Users of a teaching robot set their payload on this cover and lift it off to reach the battery. Coordinates in mm: x across, y rearward from the drive axle.

Requirements:
- It lies flush in a frame whose lip stands at x ±112.5 and y −53.5. The ledge under it leaves an opening of about 214 x 203.
- Behind, it meets a control panel whose edge runs at y 170.3, stepping back to y 178.3 for |x| under 54.3.
- M4 screws pass down through it at x ±107, y −48 and x ±49.5, y 141.
- Rubber half plugs with a neck of radius 9.5 sit in its edge at x ±73 in front, at y 102 on each side, and at the middle of the rear edge.
- Sensor brackets need four M3 threads on 50 x 55.
- It carries 100 N; its own sag, on a straight ledge, stays under 0.5 mm.
- Dry indoor use, bare hands; 300 a year.

Sag settles the thickness. For a plate held on four edges over about 208 mm, 100 N at the middle bends 3 mm aluminium by 0.0116 × 100 × 208² / 181,000 = 0.28 mm. At 2 mm it would be nearly 1 mm, which misses the limit. I take 3.04 mm 6061 sheet, which also gives the M3 brackets six turns of thread without inserts.

All else is outline, so the part is laser cut, with no bends. It keeps 0.3 mm from the frame's lip and 0.6 mm from the control panel. The front corners are rounded to 6.2 mm, and the steps of the seam to 1.5 mm. Five half-round bites of radius 9.5 take the cable plugs.

The bracket holes are at x 41 and 91, y 75 and 130, to one side, so the middle stays free for the payload. They are drilled and tapped after cutting. Tumbling takes the burrs off before anodising, as people handle the edges.

The model, in CadQuery:

```python
"""Lid."""

import cadquery as cq

SIDES = (-1, 1)  # right (-x) and left (+x); forward is -y
CLEAR = {3: 3.4, 4: 4.5, 5: 5.5}
WHEELBASE = 198
DECK_W = 230
DECK_L = 310
DECK_R = 9
DECK_Y = WHEELBASE / 2
FRAME_LIP = 2.5
PANEL_T, PANEL_GAP = 3.04, 0.3
PANEL_X = DECK_W / 2 - FRAME_LIP - PANEL_GAP
PANEL_FRONT = DECK_Y - (DECK_L / 2 - FRAME_LIP - PANEL_GAP)
SEAM_Y, SEAM_GAP, TONGUE_Y, TONGUE_X = 170, 0.6, 178, 54
CORNER_SCREWS = [(s * (DECK_W / 2 - 8), DECK_Y + e * (DECK_L / 2 - 8)) for e in SIDES for s in SIDES]
LID_SCREWS = [(s * 49.5, 141) for s in SIDES]
ACCESSORY_HOLES = [(x, y) for x in (41, 91) for y in (75, 130)]
PLUG_NECK_R = 9.5
LID_PLUGS = [(-73, PANEL_FRONT), (73, PANEL_FRONT), (-PANEL_X, 102), (PANEL_X, 102), (0, TONGUE_Y - SEAM_GAP / 2)]

# The lid in plan, parted at the stepped seam.
seam, tongue, step = SEAM_Y - SEAM_GAP / 2, TONGUE_Y - SEAM_GAP / 2, TONGUE_X - SEAM_GAP / 2
half = [(step, tongue), (step, seam), (PANEL_X, seam), (PANEL_X, PANEL_FRONT)]
step_corners = cq.selectors.BoxSelector((-step - 1, seam - 1, -1), (step + 1, tongue + 1, PANEL_T + 1))

lid = (
    cq.Workplane("XY")
    .polyline([(-x, y) for x, y in half[::-1]] + half)
    .close()
    .extrude(PANEL_T)
    .edges("|Z")
    .edges("<Y")
    .fillet(DECK_R - FRAME_LIP - PANEL_GAP)
    .edges("|Z")
    .edges(step_corners)
    .fillet(1.5)
    .pushPoints(LID_PLUGS)
    .circle(PLUG_NECK_R)
    .cutBlind(PANEL_T)
    .pushPoints(CORNER_SCREWS[:2] + LID_SCREWS)
    .circle(CLEAR[4] / 2)
    .cutBlind(PANEL_T)
    .pushPoints(ACCESSORY_HOLES)
    .circle(3 / 2)  # M3
    .cutBlind(PANEL_T)
)

result = lid
```
